The robot's adhesive spreader hangs on two pivots, and each needs a threaded seat on the spreader's rear wall.

Distances run along the pivot's axis from the wall's outer face. The wall is 2 mm stainless with a 6 mm stainless doubler behind it, and both have a 24 mm hole. On the outside a lifting slide, 10 mm thick, starts at 14 mm. A shoulder screw passes through it: shoulder 10 x 12 mm, thread M8 x 13 mm. A 1.5 mm thrust washer lies under its head. The slide must turn freely with about 0.25 mm of play.

If the comb snags, it pulls with 600 N along the axis, 123 mm below the pivot, and one pivot may take it all. The lift adds 800 N upward at the slide. Everything gets wet mortar and is hosed down. 200 a year.

A snag bends the seat more than it pulls it, so the boss is held in two places: welded to the wall outside and to the doubler inside. It is turned from 304 bar, which welds to both and needs no coating, and tapped M12 right through.

The outer part is 32 mm in diameter and 13.75 mm long. The shoulder screw seats on its face. Of the 12 mm shoulder, slide and washer fill 11.5 mm, which leaves 0.25 mm on each side of the slide.

The spigot is 23.8 mm for the 24 mm holes and 12 mm long: 2 mm of wall, 6 mm of doubler, and 4 mm beyond for the inner weld.

The boss's weakest section is the spigot at the wall. It takes 600 x 123 + 800 x 19 = 89,000 N·mm on 1,238 mm³, so 72 MPa, about a third of the steel's yield.

The thread is M12 because the brief's M8 shoulder screw does not hold. The slide fits closely on its shoulder, so the same snag bends the thread at the boss's face: 600 x 123 + 800 x 5.25 = 78,000 N·mm. On the 27 mm³ of an M8 thread that is about 2,900 MPa, where a class 12.9 screw yields at 1,080 MPa. An M12 thread has 94 mm³ and takes 830 MPa.

The neighbours' designers are asked to suit it:

- Shoulder screw: class 12.9, shoulder 16 x 12 mm, thread M12 x 18 mm. Its head is turned down from 11 to 9 mm, so that it ends 34.75 mm from the wall; the lift's guide rail starts at 36.5 mm.
- Slides: the hole in the one is opened from 10 to 16 mm, and the slot in the other from 10.2 to 16.2 mm, still 26 mm long.
- Thrust washer: 16 x 30 x 1.5 mm.

The model, in build123d:

```python
"""Pivot boss.

z = 0 is the face that the shoulder screw seats on, and z grows away from the wall, whose outer face is at z = -13.75.
SPREADER_X, SLIDE_X and DOUBLER_X are places along the robot, where the wall's outer face is at -831.
"""

from build123d import *

WALL = 2
THICK = 4
LEAD_IN = 0.5
LUG_THICK = 10
SLIDE_X = (-817, -807)
SPREADER_SHOULDER, THRUST_WASHER = 12, 1.5
DOUBLER_THICK = 6
BOSS_SPIGOT_D = 24
SPREADER_X = (-905, -831, -787)
ADD = Mode.ADD


def turned(corners, mode=ADD):
    """Revolves a half section of (diameter, z) about z; a corner's third number is its chamfer."""
    with BuildSketch(Plane.XZ) as section:
        Polygon(*[(corner[0] / 2, corner[1]) for corner in corners], align=None)
        for d, z, size in (corner for corner in corners if len(corner) == 3):
            chamfer(section.vertices().sort_by_distance((d / 2, z, 0))[0], size)
    revolve(section.sketch, Axis.Z, mode=mode)


SPREADER_PLAY = (SPREADER_SHOULDER - LUG_THICK - THRUST_WASHER) / 2
DOUBLER_X = (SPREADER_X[1] - WALL - DOUBLER_THICK, SPREADER_X[1] - WALL)

face = SLIDE_X[0] - SPREADER_PLAY
shoulder, end, spigot = SPREADER_X[1] - face, DOUBLER_X[0] - THICK - face, BOSS_SPIGOT_D - 0.2
with BuildPart() as boss:
    turned([(12, end), (spigot, end, LEAD_IN), (spigot, shoulder), (32, shoulder), (32, 0, 1), (12, 0)])  # tapped M12

result = boss.part
```
